- Holds an optical read head beside a vertical slide, so that it follows the slide's height to 0.1 micrometre.
- Datum: the slide's back face. The slide is 12 mm thick, and its side edge has two M3 threads, 8 mm deep, 6 mm in front of the datum and 20 mm apart in height.
- The read head's mounting face lies in the same plane as that edge. Its two M3 threads are 25 mm behind the datum, 18 mm apart, at the same mid-height. The head is 36 high, 14 wide and 15 deep, reads at the face opposite its mounting face, and weighs 12 g.
- Its cable leaves the head's top at mid-depth, and may pull with 2 N.
- A comb plate on the slide's top stands 20 mm out past this plane, from the datum forwards. Its underside is 20 mm above the threads' mid-height. Below it, the room outside the plane is free beside the slide's edge and the head.
- 60 a year.

Both mounting faces lie in one plane, so a flat plate does the job, and no bend can put the head at an angle to its scale.

I cut it by laser from 4 mm 5052 sheet, 44 x 36 mm, covering the slide's edge at the front and the whole head at the back. The slide moves up and down, and in that direction the plate stands on edge. Over the 25 mm between slide and head, a 2 N pull moves it by about 0.03 micrometre in bending and shear. But the cable pulls 9.5 mm beside the middle of the plate's thickness, and these 19 N mm twist the plate, which moves the reading face, 17 mm from that middle, by up to 0.43 micrometre. As drawn, the arm so gives up to 0.46 micrometre where 0.1 is allowed. Before it is made, the plate must be 10 mm thick instead of 4, with drilled holes and M3 x 16 screws: twist, bending and shear then come to about 0.06 micrometre.

The four holes are 3.4 mm for M3. That play lets the head be set square to the scale before the screws are tightened. The corners are rounded to 3 mm.

The model, in FreeCAD:

```python
"""Reader arm."""

import FreeCAD as App
import Part
from FreeCAD import Vector

GUIDE_15_HEIGHT, GUIDE_12_HEIGHT = 16, 13
READER_L = 36
READER_W = 14
READER_PITCH = 18
BRIDGE_FACE = 510
CARRIAGE_T = 28
CARRIAGE_Y = BRIDGE_FACE - GUIDE_15_HEIGHT
COLUMN_T = 38
COLUMN_Y = CARRIAGE_Y - CARRIAGE_T
Z_SCALE_Y = 440
SLIDE_T = 12
SLIDE_Y = COLUMN_Y - COLUMN_T - GUIDE_12_HEIGHT
CLEARANCE = {2: 2.4, 2.5: 2.9, 3: 3.4, 4: 4.5, 5: 5.5, 6: 6.6, 8: 9, 10: 11}


def both(size):
    return (-size / 2, size / 2)


READER_ARM_T = 4
READER_ARM_HOLES = [Vector(0, -SLIDE_T / 2, z) for z in both(20)]
READER_ARM_HOLES += [Vector(0, Z_SCALE_Y - SLIDE_Y, z) for z in both(READER_PITCH)]

back = Z_SCALE_Y - SLIDE_Y + READER_W / 2
arm = Part.makeBox(READER_ARM_T, back + SLIDE_T, READER_L, Vector(0, -SLIDE_T, -READER_L / 2))
corners = [e for e in arm.Edges if e.BoundBox.XLength > READER_ARM_T / 2]
arm = arm.makeFillet(3, corners)

for point in READER_ARM_HOLES:
    arm = arm.cut(Part.makeCylinder(CLEARANCE[3] / 2, READER_ARM_T, point, Vector(1, 0, 0)))

result = arm
Part.show(result)
```
